The chuck of our indexing head is centred by pushing it sideways on the spindle's spigot before its bolts are tightened. Three radial screws do this, and each needs a piece between screw and spigot.

From the chuck's axis outward, the neighbours are:
- the spigot, ground cast iron, 59.9 mm in radius, which can shift 0.1 mm any way;
- the chuck's cover, with a 7.2 mm hole from 60 to 81.95 mm;
- the chuck body's rim, with an M10 thread from 82 to 105 mm, about 8.4 mm across its crests.

The screw is 20 mm long and must end below the rim. The piece goes in through the M10 thread, before the screw. It must not mark the spigot, and it must not drop out when the chuck is taken off for a faceplate. Oil and coolant may reach it. At three per head we need 1,800 a year.

Brass is softer than the iron spigot, so the stud takes the marks when the screw turns hard against it. It is a simple round part, turned from bar.

The shank is 6 mm across and slides freely in the cover's 7.2 mm hole. A head at the outer end, 8.2 mm across and 2 mm thick, passes the M10 thread but not the cover's hole. With the chuck off, the stud can slip inward only until the head meets the cover.

Length is set from both sides. The shank is 22.5 mm long, so with its end on the spigot the head stands 59.9 + 22.5 − 81.95 = 0.45 mm clear of the cover. It can therefore follow the spigot's 0.1 mm of shift and still press. The whole stud is 24.5 mm long, which leaves the screw's outer end at 104.4 mm, 0.6 mm below the rim.

CAD program (OpenSCAD, mm):

```openscad
// Trim stud. Z points outward from its inner end, which rests on the spigot, 59.9 mm from the chuck's axis.

$fn = 96;

EDGE = 0.5;
STUD_R = 3;
STUD_L = 24.5;
STUD_HEAD = [4.1, 2];  // radius, height

STUD_NECK = STUD_L - STUD_HEAD[1];  // the head can't pass the cover, so the stud stays in when the chuck is off

module stud() {
    rotate_extrude()
        polygon([
            [0, 0],
            [STUD_R - EDGE, 0],
            [STUD_R, EDGE],
            [STUD_R, STUD_NECK],
            [STUD_HEAD[0], STUD_NECK],
            [STUD_HEAD[0], STUD_L - EDGE],
            [STUD_HEAD[0] - EDGE, STUD_L],
            [0, STUD_L]
        ]);
}

stud();
```
